The plate closes the wiring opening in the right flank of a welding robot's turret and carries cables on it. Places are (x, z): x forward from the turning axis, z up from the foot's face. The opening spans −152 to 30 and 182 to 257. The flat casting round it runs from −173 to 65 and from 161 to 283, or to 280 behind x = −74, with M5 threads at (−140, 172), (−56, 172), (28, 172), (42, 209), (14, 238), (−62, 266), (−162, 264) and (−162, 222). Outside, a 20 mm welding hose is held by two clamps with screws 42 apart, centred on (−62, 287) and (−162, 243); it may be tugged with 100 N. Inside, a 36 mm cable sleeve must be tied at (−74, 204). Two M12 panel sockets for the user also need a place over the opening. Spatter lands on it. 300 a year.

One clamp decides the outline. Its upper screw lies at z = 308, which is 25 mm above the casting, so the plate grows a horn up to 318 there, and that screw takes a nut behind. The other three clamp screws go through the plate into the casting and help to hold it.

I cut it from 4 mm S235 by laser and powder-coat it; nothing needs bending. If half of a 100 N tug reaches the upper screw, the horn sees 50 × 25 = 1,250 N mm over a root about 90 wide. That is 5 MPa, so it stays flat.

The sockets get 12.5 mm holes at (−52, 243) and (−26, 243), which leaves room between them for 17 mm nuts. Two 6.6 mm holes, 22 apart, take the cable tie round the sleeve. The corners are rounded, since hands and hoses pass them.

The part in build123d (millimetres):

```python
"""Side plate, drawn lying flat: x is the brief's x, y is the brief's z, and z runs outward from the casting's face."""

import math
from build123d import *

CLEAR = {3: 3.4, 4: 4.5, 5: 5.5, 6: 6.6, 8: 9, 10: 11, 14: 15.5, 16: 18}


def circle_of(n, pcd, start=0, centre=(0, 0)):
    return [polar(pcd / 2, start + 360 * k / n, centre) for k in range(n)]


def polar(r, angle, centre=(0, 0)):
    return centre[0] + r * math.cos(math.radians(angle)), centre[1] + r * math.sin(math.radians(angle))


def spot(way, level, u=0, v=0):
    """The point at that level of the axis; u and v are the other two coordinates in the order x, y, z."""
    return Vector({"X": (level, u, v), "Y": (u, level, v), "Z": (u, v, level)}[way[-1]])


def outline(corners, axis="Z", level=0):
    """A face from its corners (u, v) or (u, v, radius)."""
    points, arcs, edges = [spot(axis, level, *c[:2]) for c in corners], [], []
    for k, c in enumerate(corners):
        p, r = points[k], c[2] if len(c) > 2 else 0
        a, b = (points[k - 1] - p).normalized(), (points[(k + 1) % len(points)] - p).normalized()
        half = math.radians(a.get_angle(b)) / 2
        run = r / math.tan(half)
        arcs.append((p + a * run, p + (a + b).normalized() * (r / math.sin(half) - r) if r else None, p + b * run))
    for before, (start, middle, end) in zip(arcs[-1:] + arcs, arcs):
        if (start - before[2]).length > 1e-6:
            edges.append(Edge.make_line(before[2], start))
        if middle is not None:
            edges.append(Edge.make_three_point_arc(start, middle, end))
    return Face(Wire(edges))


CLAMP_SPAN = 42
TURRET_CLAMPS = [(-62, 287), (-162, 243)]
TURRET_CLAMP_SCREWS = [(x, z + s * CLAMP_SPAN / 2) for x, z in TURRET_CLAMPS for s in (1, -1)]  # the first takes a nut behind the side plate
SIDE_SCREWS = [(-140, 172), (-56, 172), (28, 172), (42, 209), (14, 238)]
TURRET_TIE = (-74, 204)
TIE_SPAN = 22


def sheet(corners, thickness, holes=(), windows=()):
    """A flat piece on z = 0. holes: (places, diameter)."""
    with BuildPart() as plate:
        extrude(outline(corners), amount=thickness, dir=(0, 0, 1))
        for places, d in holes:
            with Locations(*places):
                Hole(d / 2)
        for window in windows:
            extrude(outline(window), amount=thickness, dir=(0, 0, 1), mode=Mode.SUBTRACT)
    return plate.part


PLATE_T = 4
SIDE_SOCKETS = [(-52, 243), (-26, 243)]  # for signals of the user

corners = [(-176, 160, 24), (61, 160, 23), (68, 200, 24), (22, 246, 40), (-46, 318, 10), (-76, 318, 10), (-104, 279, 20), (-176, 279, 8)]

result = sheet(corners, PLATE_T, [(SIDE_SCREWS + TURRET_CLAMP_SCREWS, CLEAR[5]), (SIDE_SOCKETS, 12.5), (circle_of(2, TIE_SPAN, 90, TURRET_TIE), CLEAR[6])])
```
